- Wires pass through the hollow shaft of a robot drive. This piece keeps them from touching the shaft, which turns at up to 3,500 rpm while they barely move.
- Datum: the rear face of the torque sensor, z toward the output.
- The shaft's bore is 34 mm. It runs from z = -117 to z = 1, and a fixed encoder cup behind it, with a 34 mm hole through its floor, ends at about z = -119.
- The sensor turns slowly with the output. It offers a 32.06 mm bore from z = 2 to z = 17, ending at a lip that is 30 mm inside.
- The harness is 15.5 mm thick, and its plugs must pass too, so the way through should be as wide as possible.
- Damaged insulation must not make the piece live.
- Number a year: 1,600.

The piece has to be thin, straight and insulating. Phenolic laminate tube is all three and can be bought ground to size, so the only work is sawing it to length.

The outside is 32 mm. That fits the sensor's bore with 0.06 mm for adhesive, and leaves 1 mm all round inside the fast shaft. A 1 mm wall gives a 30 mm bore, level with the sensor's lip, so plugs don't catch on a step.

The tube is 136 mm long. It butts against the lip at z = 17 and ends at z = -119, 2 mm past the shaft and level with the encoder cup. No part of the turning bore is left open to the wires. The bond is 15 mm long; the rest stands free, so the tube must be bonded in straight to keep its 1 mm of clearance.

The model, in build123d:

```python
"""Guard tube 32. Turns with the output, and keeps the harness off the fast shaft."""

from dataclasses import dataclass
from build123d import *

LEAD_IN = 0.5
BEARING_W = 7
BEARING_SECTION = 6
CAM_HUB = 2.5
LIP = 1.5
HOUSING_WALL = 7
MOTOR_PLATE = 10
HUB_RISE = 6
SPIGOT_H = 1.5
CODE_RING = 5
CODE_HEIGHT = 4.5
CODE_LIFT = 1
READER = (8.5, 26, 4.5)
WINDOW_LAND = 0.5


@dataclass(frozen=True)
class Motor:
    """A frame of frameless motor, with the plate, bearings, brake and encoder that go with it. z = 0 is the back of the motor housing."""

    size: int
    d: float
    gap_d: float
    rotor_bore: float
    coil: float
    journal: float  # rotor shaft
    bore: float
    collar: float
    brake_r: float
    brake_h: float
    brake: int  # its size
    discs: int = 1

    z_bearing = property(lambda m: 0.5 - LIP - BEARING_W)
    z_brake = property(lambda m: -MOTOR_PLATE - m.brake_h)
    z_end = property(lambda m: m.z_brake - CODE_LIFT - CODE_HEIGHT)
    body_r = property(lambda m: m.d / 2 + HOUSING_WALL)
    post_r = property(lambda m: (m.d + HOUSING_WALL) / 2)
    seat_r = property(lambda m: m.journal / 2 + BEARING_SECTION)
    hub_r = property(lambda m: m.journal / 2 + CAM_HUB)
    reader_r = property(lambda m: m.journal / 2 + CODE_RING + LEAD_IN + READER[0] / 2)


@dataclass(frozen=True)
class Sensor:
    """A spoked torque sensor, with its guard tube and the cable bracket over it. z = 0 is the back of its rim.

    Its upright blades carry tilt and thrust, and give under torque; its thin flat webs shear under torque, and give under tilt.
    """

    size: int
    d: float
    pcd: float
    screw: int
    screws: int
    rim_screw: int  # its length
    rim_h: float
    blade: tuple  # thickness, and radius at its roots
    web: tuple  # thickness, width at its waist, and radius of its flanks
    hub_d: float
    hub_pcd: float
    hub_screw: int
    hub_screws: int
    pilot_d: float
    tube: tuple  # diameter and length
    post_r: float
    bundle: float  # of the harness that passes

    z_out = property(lambda s: s.rim_h + HUB_RISE)
    rim_r = property(lambda s: s.pcd / 2 - 2 * s.screw)
    window_r = property(lambda s: (s.hub_d / 2 + s.rim_r) / 2)
    window_w = property(lambda s: s.rim_r - s.hub_d / 2 - 2 * WINDOW_LAND)
    z_relief = SPIGOT_H + 0.5  # the back of hub and spokes
    web_faces = property(lambda s: [(s.z_relief + s.rim_h + way * s.web[0]) / 2 for way in (-1, 1)])
    plug_r = property(lambda s: s.hub_d / 2 + 8)
    tube_bore = property(lambda s: s.tube[0] - 2)


MOTOR_32 = Motor(size=32, d=85, gap_d=63, rotor_bore=51, coil=5.5, journal=40, bore=34, collar=55, brake_r=38, brake_h=13, brake=32)
SENSOR_32 = Sensor(size=32, d=142, pcd=132, screw=5, screws=12, rim_screw=20, rim_h=11, blade=(3.5, 3), web=(0.8, 8, 7), hub_d=78, hub_pcd=64, hub_screw=6, hub_screws=12,
                   pilot_d=46, tube=(32, 136), post_r=MOTOR_32.post_r, bundle=15.5)


def turned(points, at=Plane.XY):
    """The outline (radius, height[, corner radius]) revolved about the normal of at."""
    with BuildPart() as body:
        with BuildSketch(Plane(at.origin, at.y_dir, at.x_dir)) as half:
            with BuildLine():
                Polyline(*(p[:2] for p in points), close=True)
            make_face()
            for r, z, corner in (p for p in points if len(p) == 3):
                fillet(half.vertices().sort_by_distance((r, z))[0], corner)
        revolve(axis=Axis(at.origin, at.z_dir))
    return body.part


def sleeve(inner, outer, z0, z1, at=Plane.XY):
    return turned([(inner, z0), (outer, z0), (outer, z1), (inner, z1)], at)


s = SENSOR_32

d, length = s.tube
with BuildPart() as body:
    add(sleeve(s.tube_bore / 2, d / 2, s.z_out - length, s.z_out))

result = body.part
```
